Two hundred a year are needed of a locating pin for a 930 kg truck battery, which a crane or a roller table sets down by eye, up to 15 mm off. Two pins stand 380 mm each side of the truck's centre on a 20 mm steel tray with 20 mm holes. Taking the tray's top as zero, the battery case's 12 mm floor comes to rest there, with a 46 mm hole over each pin. The cells' support above has a 50 mm hole, and the cells begin at 32. When the truck brakes hard, the battery pushes sideways with about 2 kN, and one pin may have to take it all.

The pin must catch a case that is 15 mm off and then hold it closely. I turn it from S355 bar, which welds well to the tray.

The body is 44 mm across, 1 mm a side less than the case's hole, and stays cylindrical up to a height of 8 mm, inside the 12 mm floor. Above that it tapers to 14 mm at a height of 31. The tip therefore enters the 46 mm hole with up to 16 mm of offset, and the cone, 33° from the axis, is steep enough for the case to slide down. One millimetre remains under the cells.

A 19.6 mm spigot, 18 long, sets the pin in the tray's hole. It ends 2 mm short of the underside, which leaves a pocket for a plug weld. At 2 kN its 302 mm² see only 7 MPa of shear.

The model, in CadQuery:

```python
"""Battery pin. Its cone draws the battery to its place; the spigot is plug-welded from below."""

import cadquery as cq

BATTERY_PIN_D = 44
BATTERY_CATCH = 15

c = 1  # lead-in chamfer on each right-angled outside corner

# A half section, drawn anticlockwise
BATTERY_PIN = [
    (0, -18),
    (9.8 - c, -18),
    (9.8, -18 + c),
    (9.8, 0),
    (BATTERY_PIN_D / 2 - c, 0),
    (BATTERY_PIN_D / 2, c),
    (BATTERY_PIN_D / 2, 8),
    (BATTERY_PIN_D / 2 - BATTERY_CATCH, 31),
    (0, 31),
]

result = cq.Workplane("XZ").polyline(BATTERY_PIN).close().revolve(360, (0, 0, 0), (0, 1, 0))
```
